This is the swinging root of a robotic thumb. One servo turns it about an upright axis; a second hangs beneath it and bends the thumb's outer link.

Datum: the swing axis and the part's top face. x runs along the thumb; depths are below the top.

- Swing journal: a 5.03 mm spigot pressed in from above, its shoulder on the top face, with an M3 screw from below, whose head and 7 mm washer stand 2.15 mm out of the plate's underside.
- Swing servo's rod eye: at (−13.1, −9.2), upright axis, middle 7 mm deep.
- Bending servo's tail eye: at x = −7, 11 mm deep, axis along y. Its case, with a radius of 4.2 mm on top, runs forward and tilts up by up to 2.5°.
- Both eyes are 5.6 mm wide, on 2.97 mm pins with M2 ends.
- Outer post: laps the top, squares on an end face at x = 27, M2 screws at (23.5, ±10.5).
- At full swing the palm's edge comes to y = 10.7, at x = 4 to 8. At the least swing its rear corner comes to (−8.7, 7.8).
- 50 N from each servo.
- Yearly need: 100.

Two servo eyes with crossed axes, a journal and a post must keep their places to one another. I mill the part from one block of 6061-T6; bolted-on forks would add joints in both load paths.

The plate is 4 mm thick, enough for M2 threads right through it. Below it, one block is cut into two forks with 6 mm slots. The swing eye lies between the plate and a 2 mm cheek, and its pin screws into the plate. The bending servo's eye lies between a 2 mm cheek and a thicker one that holds the thread. Each thin cheek has a reamed 3 mm hole.

The second pin's depth leaves the servo's case about 1.3 mm under the plate at its steepest, but only about 0.3 mm under the head of the journal's screw, so the pin must not go any higher.

The outer end is 27 mm wide, with 3 mm from screws to side edges. On the palm's side the plate narrows to y = 7 near the axis. At full width it would strike the palm's edge; this way it passes with 3.7 mm. At the least swing the plate's rear corner clears the palm by only 0.8 mm.

The part in CadQuery (millimetres):

```python
"""Thumb plate. The swinging plate. Beneath it one fork takes the bending servo's tail, and another, at the crank, the swing servo's rod.
Z = 0 is the plate's underside; its top face, the brief's datum, is at Z = 4."""

import math
import cadquery as cq

M2 = 2
TAP_DRILL, TAP_RUN_OUT = 1.6, 1.3
LEAD_IN, FORK_LEAD_IN = 0.3, 0.5  # chamfers at the mouths of bores and of forks
HUB_R = 3.5
INNER_GAP = 6
PIN_HOLE = 3
EYE_SLOT = INNER_GAP
CHEEK_T = 2
THUMB_T = 4
THUMB_END = 27
THUMB_HALF = 13.5
THUMB_SCREWS = [(23.5, -10.5), (23.5, 10.5)]
SWING_CRANK = 16
SWING_CRANK_ANGLE = 145
FORK_X, FORK_DROP, FORK_R, FORK_HOLLOW, FORK_THREAD = -7, 7, 3, 2.6, 5  # forks for the bending servo's tail and the swing servo's rod
SPIGOT_D = 5


def polar(r, angle, origin=(0, 0)):
    return origin[0] + r * math.cos(math.radians(angle)), origin[1] + r * math.sin(math.radians(angle))


def heading(a, b):
    return math.degrees(math.atan2(b[1] - a[1], b[0] - a[0]))


def belt(*circles):
    """The outline of a belt laid anticlockwise round circles (x, y, r); a negative r is a hollow, 0 a corner."""
    pairs = list(zip(circles, circles[1:] + circles[:1]))
    out = [heading(a, b) + math.degrees(math.asin((a[2] - b[2]) / math.dist(a[:2], b[:2]))) - 90 for a, b in pairs]
    outline = cq.Workplane("XY").moveTo(*polar(circles[0][2], out[-1], circles[0]))
    for (a, b), before, after in zip(pairs, out[-1:] + out, out):
        turn = (after - before) % 360 if a[2] > 0 else -((before - after) % 360)
        if a[2]:
            outline = outline.threePointArc(polar(a[2], before + turn / 2, a), polar(a[2], before + turn, a))
        outline = outline.lineTo(*polar(b[2], after, b))
    return outline.close()


SWING_PIN = polar(SWING_CRANK, -SWING_CRANK_ANGLE)
FORK_DEEP, FORK_BACK, FORK_FRONT, FORK_THIN = FORK_DROP + FORK_R, FORK_X - FORK_R, FORK_X + FORK_R, EYE_SLOT / 2 + CHEEK_T
CRANK_DEEP = EYE_SLOT + CHEEK_T


def thumb_outline():
    corner = THUMB_HALF - 3
    return belt((*SWING_PIN, HUB_R), (THUMB_END - 3, -corner, 3), (THUMB_END - 3, corner, 3), (12, 17, -10), (FORK_X - 1.7, FORK_THIN + 0.5, 1.5))


def forks_outline():
    """The block under the thumb plate from which both forks are cut."""
    return belt((*SWING_PIN, FORK_R), (FORK_FRONT, SWING_PIN[1] - FORK_R, 0), (FORK_FRONT, FORK_THIN, 0), (FORK_BACK, FORK_THIN, 0),
                (FORK_BACK - FORK_HOLLOW, SWING_PIN[1] + FORK_R + FORK_HOLLOW, -FORK_HOLLOW))


# Room above and below the crank's cheek
crank_room = (
    cq.Workplane("XY", origin=(FORK_BACK - SWING_CRANK, 0, 0))
    .pushPoints([(0, 0, -EYE_SLOT), (0, 0, -CRANK_DEEP - EYE_SLOT)])
    .box(SWING_CRANK, 2 * SWING_CRANK, EYE_SLOT, centered=(False, True, False))
)
forks = (
    forks_outline()
    .extrude(-FORK_DEEP)
    .cut(cq.Workplane("XY").box(THUMB_END, EYE_SLOT, 2 * FORK_DEEP))
    .cut(crank_room)
)

thumb = (
    thumb_outline()
    .extrude(THUMB_T)
    .union(forks)
    .edges("<Z and |X")
    .filter(lambda e: abs(abs(e.Center().y) - EYE_SLOT / 2) < 0.1)
    .chamfer(FORK_LEAD_IN)
)

# Plate: screws, the crank pin's thread and the spigot
top = cq.Workplane("XY", origin=(0, 0, THUMB_T))
thumb = thumb.copyWorkplane(top).pushPoints(THUMB_SCREWS + [SWING_PIN]).hole(M2, THUMB_T)
thumb = thumb.copyWorkplane(top).cskHole(SPIGOT_D, SPIGOT_D + 2 * LEAD_IN, 90, THUMB_T)

# Pin holes, each from the outside of its thin cheek
tail_pin = cq.Workplane("ZX", origin=(FORK_X, FORK_THIN, -FORK_DROP))
crank_pin = cq.Workplane("YX", origin=(*SWING_PIN, -CRANK_DEEP))
for pin in (tail_pin, crank_pin):
    thumb = thumb.copyWorkplane(pin).cskHole(PIN_HOLE, PIN_HOLE + 2 * LEAD_IN, 90, CHEEK_T)

# The tail pin's blind thread and the drilled room beyond it
tail_thread = cq.Workplane("ZX", origin=(FORK_X, -EYE_SLOT / 2, -FORK_DROP))
thumb = thumb.copyWorkplane(tail_thread).hole(M2, FORK_THREAD)
thumb = thumb.copyWorkplane(tail_thread).hole(TAP_DRILL, FORK_THREAD + TAP_RUN_OUT)

result = thumb
```
